Design the outer half of a track sprocket for an indoor teaching robot. The datum is the face where it meets the inner half; distances run outward from it, in mm.

Track: pitch 8, 20 links to a full turn, knuckles of 1.4 radius, tread 3 above the hinge line. Its tooth windows lie from 13.8 to 18.2. Guide horns, 1.8 wide at 10.5, reach in to 18.8 from the axis.

Drive: a hexagon 8 across flats projects 3 past the datum and has an M4 thread in its end. The screw has a 9 washer and must clamp this half against the hexagon's end.

Inner half: its flat hub face has two holes, 2.0 across and 2.1 deep, 6.1 from the axis and in line with it, 90° from a tooth seat. Beside them is a gate scar up to 0.5 high, 6 from the axis, at -30°. The teeth of both halves must line up.

Stall torque is 0.15 N m. Yearly need: 8,000.

At stall the teeth pull 0.15 / 0.0256 = 5.9 N, shared with the other half, so ABS is strong enough, and 8,000 a year repays a small mould.

Twenty teeth on a pitch radius of 25.57 mm have seats of 1.6 mm radius for the 1.4 mm knuckles. The tips stop at 27.4, inside the tread. The ring is 3 mm thick, with 0.7 to spare on each side of its window.

Ten 1.8 mm spokes join ring and hub. They grow shallower toward the ring, so that the guide horns pass behind them.

The hub's floor has a hexagonal socket 3 mm deep under a 2 mm cap, which the screw clamps against the hexagon's end. Two 1.9 mm pegs, 1.5 long, enter the other half's holes and line up the teeth.

The mould is gated on a peg's end, where the deeper hole leaves 0.6 mm for the scar. Two pockets, 0.6 deep, take the other half's scar whichever way round the pegs go in.

The model, in build123d:

```python
"""Outer sprocket."""

import math
from build123d import *

def polar(r, degrees):
    return r * math.cos(math.radians(degrees)), r * math.sin(math.radians(degrees))


def circle_of(r, count, start=0):
    return [polar(r, start + 360 * k / count) for k in range(count)]


EDGE = 0.3  # chamfer on the pegs' ends
DRAFT = math.tan(math.radians(1))
M4_CLEAR = 4.3
PITCH = 8
TEETH = 20
PITCH_R = PITCH / 2 / math.sin(math.pi / TEETH)
OUTER_DEPTH = 17.5
TIP_R, TIP_LAND, SEAT_R = 27.4, 1.6, 1.6  # a tooth that points straight down stays 0.65 inside the loaded tread
RING_R, RING_T, SKIRT_R, SKIRT_DEPTH, RING_LIP_W, RING_RELIEF = 19.3, 3, 21.2, 5, 1.5, 0.5
HUB_R, HUB_BORE_R, HUB_SINK, HUB_FLOOR, WALL = 12, 6.25, 2, 3, 2
SPOKES, SPOKE_T, SPOKE_DEPTH, RING_BOLT_R = 10, 1.8, 9, 22.4
HEX_AF = 8
HUB_CAP = 2
PEGS = circle_of(6.1, 2, 90)
PEG_D = 1.9
PEG_L = 1.5
GATE_R = 6
GATE_TURN = 30
SCAR_POCKET_D, SCAR_ROOM = 2.6, 0.6  # each half leaves room for the other's gate scar, 0.5 high at most
INSIDE_R = 0.6


def rod(d, z0, z1, at=((0, 0),), mode=Mode.ADD):
    """Upright cylinders from z0 to z1, in the part that is being built."""
    with Locations(*[(x, y, (z0 + z1) / 2) for x, y in at]):
        Cylinder(d / 2, abs(z1 - z0), mode=mode)


def turned(profile, mode=Mode.ADD):
    """Revolves a closed (r, z) profile about Z, in the part that is being built. A third number rounds its corner."""
    with BuildSketch(Plane.XZ) as section:
        with BuildLine():
            Polyline(*[corner[:2] for corner in profile], close=True)
        make_face()
        for r, z, radius in (corner for corner in profile if len(corner) > 2):
            fillet(section.vertices().sort_by_distance((r, z, 0))[0], radius)
    revolve(section.sketch, Axis.Z, mode=mode)


def sprocket_teeth():
    """The toothed ring's outline: a round seat for each knuckle, and curved flanks up to the tip."""
    step, land = 360 / TEETH, math.degrees(TIP_LAND / 2 / TIP_R)
    seat = Vector(PITCH_R, 0) + Vector(polar(SEAT_R, 112))
    tip = Vector(polar(TIP_R, step / 2 - land))
    belly = (seat + tip) / 2 + Vector(0.2, -0.25)
    with BuildSketch() as ring:
        with BuildLine():
            for k in range(TEETH):
                up, down = ([Vector(p.X, side * p.Y).rotate(Axis.Z, k * step) for p in (seat, belly, tip)] for side in (1, -1))
                ThreePointArc(*down[::-1])
                ThreePointArc(down[0], polar(PITCH_R - SEAT_R, k * step), up[0])
                ThreePointArc(*up)
                Line(up[2], polar(TIP_R, (k + 0.5) * step + land))
        make_face()
    return ring.sketch


def sprocket_dish():
    """The face of hub and spokes, as (r, z) from the hub's bore to the ring."""
    return [(HUB_BORE_R, -HUB_SINK), (HUB_R, -HUB_SINK), (RING_R, 0)]


def make_sprocket_half(depth, cap=0):
    """The ring's face lies at z = 0, the face that meets the other half at z = -depth."""
    tube_r, lean, floor = HUB_BORE_R + WALL, (depth - HUB_SINK) * DRAFT, HUB_FLOOR + cap - depth
    with BuildPart() as half:
        # Spokes, dished in front and deeper toward the hub
        with BuildSketch():
            with PolarLocations((tube_r - 1 + RING_R + 1) / 2, SPOKES):
                Rectangle(RING_R - tube_r + 2, SPOKE_T)
        extrude(amount=-SPOKE_DEPTH, taper=1)
        turned([(0, 0), (0, -HUB_SINK), *sprocket_dish()[1:]], Mode.SUBTRACT)
        turned([(HUB_R, -SPOKE_DEPTH), (RING_R, -SKIRT_DEPTH), (TIP_R, -SKIRT_DEPTH), (TIP_R, -SPOKE_DEPTH)], Mode.SUBTRACT)
        # Toothed ring with its skirt
        with BuildSketch():
            add(sprocket_teeth())
            Circle(RING_R + 1, mode=Mode.SUBTRACT)
        extrude(amount=-RING_T)
        turned([(RING_R, 0), (SKIRT_R, 0), (SKIRT_R - SKIRT_DEPTH * DRAFT, -SKIRT_DEPTH), (RING_R + SKIRT_DEPTH * DRAFT, -SKIRT_DEPTH)])
        # Hub: a flange on a tube, whose floor takes the coupler's hexagon
        turned([(0, floor), (HUB_BORE_R - lean, floor, INSIDE_R - 0.1), (HUB_BORE_R, -HUB_SINK), (HUB_R, -HUB_SINK),
                (HUB_R, -HUB_SINK - WALL), (tube_r, -HUB_SINK - WALL, INSIDE_R), (tube_r - lean, -depth), (0, -depth)])
        with BuildSketch(Plane.XY.offset(-depth)):
            RegularPolygon(HEX_AF / 2 + 0.1, 6, major_radius=False)
        extrude(amount=HUB_FLOOR, mode=Mode.SUBTRACT)
        rod(M4_CLEAR, -depth, 0, mode=Mode.SUBTRACT)
        # A raised lip round the spokes, and a moulded bolt head at each tooth
        turned([(RING_R, 0), (RING_R + 0.2, RING_RELIEF), (RING_R + RING_LIP_W - 0.2, RING_RELIEF), (RING_R + RING_LIP_W, 0)])
        rod(1.2, 0, RING_RELIEF, circle_of(RING_BOLT_R, TEETH, 180 / TEETH))
    return half.part


with BuildPart() as half:
    add(make_sprocket_half(OUTER_DEPTH, HUB_CAP))
    rod(PEG_D, -OUTER_DEPTH - PEG_L, -OUTER_DEPTH, PEGS)
    chamfer(half.edges().group_by(Axis.Z)[0], EDGE)
    # A pocket over the inner half's gate, for each of the two ways that the pegs go in
    rod(SCAR_POCKET_D, -OUTER_DEPTH, SCAR_ROOM - OUTER_DEPTH, circle_of(GATE_R, len(PEGS), -GATE_TURN), Mode.SUBTRACT)

result = half.part
```
